We need a catch tray for the moving table of an engraving router. It keeps chips and up to 0.25 litre of water-based coolant off the guides below.

Take the middle of the floor as datum, y to the rear. A work plate of 268 x 176 x 14 lies on the floor. Its screws pass through at (±34, 40), (±105, 80) and (±108, -76), each inside a steel ring 12 across and 2 high that carries the plate. A 17 x 3 O-ring round each ring, in a groove 2 deep in the table, presses the floor up against the plate. The tray must not be squeezed between plate and table, which are 2 apart.

The uprights stand 328 apart. At the end of the stroke a motor plate stands 116 behind the datum, and its top is 5.5 above the tray's underside. A motor hangs 22 over the floor, and the liquid must stay below it. Number: 400 a year.

The tray carries no machine load, so it can be thin and cheap. It is ABS sheet, vacuum-formed: at 400 a year one simple tool does, and there are no welds to leak, as a folded metal tray would have at its corners.

The sheet is drawn over a raised tool. The floor touches first and keeps its thickness, which is where the seals press. Walls slope 13 degrees to release from the tool, and the inside bottom edge has a 5 mm radius that wipes clean.

The floor measures 286 x 194 outside, a little more than the work plate. The flat rim is 320 x 226, which leaves 4 mm to each upright and ends 3 mm short of the motor plate. The tray is 42 high.

The wall is 1.5, so the floor has 0.5 of float between plate and table. Holes of 13.5 clear the 12 mm rings by 0.75 all round, and the plate's load stays in the steel.

CAD program (CadQuery, mm):

```python
"""Tray."""

import math
import cadquery as cq

SIDES = (-1, 1)
TRAY_FLOOR, TRAY_RIM, TRAY_H, TRAY_WALL, TRAY_SLOPE = (286, 194), (320, 226), 42, 1.5, 13
TRAY_CORNER = 16
TRAY_RIM_CORNER = 32
TRAY_BOTTOM_R = 5
TRAY_LIP_R = 3
WORK_SCREWS_AT = [(s * x, y) for s in SIDES for x, y in ((34, 40), (105, 80), (108, -76))]
TRAY_HOLE = 13.5


def tray_form(inset):
    """The tray, upright, as a solid under a lid: its outside at inset 0, the room in it at one wall."""
    slope = math.radians(TRAY_SLOPE)
    back, lid = inset * math.tan(math.pi / 4 - slope / 2), TRAY_H - TRAY_WALL + inset
    floor = (
        cq.Sketch()
        .rect(TRAY_FLOOR[0] - 2 * back, TRAY_FLOOR[1] - 2 * back)
        .vertices()
        .fillet(TRAY_CORNER - back)
    )
    cover = (
        cq.Workplane("XY", origin=(0, 0, lid))
        .box(TRAY_RIM[0] + TRAY_H, TRAY_RIM[1] + TRAY_H, 10, centered=(True, True, False))
    )
    mouth = cq.selectors.BoxSelector(
        (-TRAY_RIM[0] / 2, -TRAY_RIM[1] / 2, lid - 1),
        (TRAY_RIM[0] / 2, TRAY_RIM[1] / 2, lid + 1),
        boundingbox=True,
    )
    return (
        cq.Workplane("XY", origin=(0, 0, inset))
        .placeSketch(floor)
        .extrude(TRAY_H - TRAY_WALL, taper=-TRAY_SLOPE)
        .union(cover)
        .edges(mouth)
        .fillet(TRAY_LIP_R + inset)
        .faces("<Z")
        .edges()
        .fillet(TRAY_BOTTOM_R + TRAY_WALL - inset)
    )


outside, room = tray_form(0), tray_form(TRAY_WALL)
holes = cq.Workplane("XY").pushPoints(WORK_SCREWS_AT).circle(TRAY_HOLE / 2).extrude(TRAY_WALL)
tray = (
    cq.Workplane("XY", origin=(0, 0, -1))
    .box(*TRAY_RIM, TRAY_H + 2, centered=(True, True, False))
    .edges("|Z")
    .fillet(TRAY_RIM_CORNER)
    .intersect(outside)
    .cut(room)
    .cut(holes)
)

result = tray
```
